- Seals the fuel inlet of a carburetor, at the end of a small brass needle.
- Datum: the needle's end face, 2 mm square, with a central socket 1.2 mm in diameter and 1.2 mm deep.
- Seat: the sharp edge of a 1.2 mm hole in aluminium, 1.68 mm above the datum when shut. Below it a drilled cone widens to the needle's 2.9 mm guide bore.
- The needle is pressed shut with 0.17 N and lifts 0.4 mm. It has side play in its guide and must find the seat again each time.
- It must hold 100 kPa of fuel pressure.
- Always wet with petrol containing up to 10 % ethanol; -20 to 60 °C.
- 200,000 a year.

With only 0.17 N to close it, a metal cone would need a near-perfect seat. Rubber adapts to the drilled edge. Fluororubber is chosen because it swells little in petrol with ethanol.

The tip is moulded straight onto the needle. A 1.2 mm stem fills the socket and bonds there, so nothing this small has to be assembled.

Above the stem stands a 1.9 mm cylinder, 0.05 mm inside the needle's flats. It carries a 60 degree cone that ends in a 0.8 mm flat. The cone enters the hole and centres the needle as it closes. It is steeper than the drilled cone round the seat, so it touches only the 1.2 mm edge and the force stays on one thin line. Its 1.2 mm diameter lies 0.02 mm above the seat's level, which gives the rubber a slight squeeze.

The part in OpenSCAD (millimetres):

```openscad
// Needle tip. A cone, moulded into the needle's end.

$fn = 96;

ROCKER_Z = -13.3;
ROCKER_T = 0.4;
FORK_W = 1.1;
SEAT_Z = -3;
SEAT_D = 1.2;
NEEDLE_SQUARE = 2;
NEEDLE_L = 8.25;
TIP_STEM = [1.2, 1.2];
TIP_ANGLE = 60;

NECK_D = FORK_W - 0.2;
NECK_FLARE = 0.1;
NEEDLE_HEAD = [1.6, 0.4];
ROCKER_TOP = ROCKER_Z + ROCKER_T;
NEEDLE_FOOT = ROCKER_TOP - NECK_FLARE * (FORK_W - NECK_D) / (NEEDLE_HEAD[0] - NECK_D);

seat = SEAT_Z - NEEDLE_FOOT - NEEDLE_L + 0.02;
slope = tan(TIP_ANGLE / 2);
r = NEEDLE_SQUARE / 2 - 0.05;

// A round solid about z from [radius, z] points.
module turned(profile) {
    rotate_extrude() polygon(profile);
}

turned([
    [0, -TIP_STEM[1]],
    [TIP_STEM[0] / 2, -TIP_STEM[1]],
    [TIP_STEM[0] / 2, 0],
    [r, 0],
    [r, seat - (r - SEAT_D / 2) / slope],
    [0.4, seat + (SEAT_D / 2 - 0.4) / slope],
    [0, seat + (SEAT_D / 2 - 0.4) / slope],
]);
```
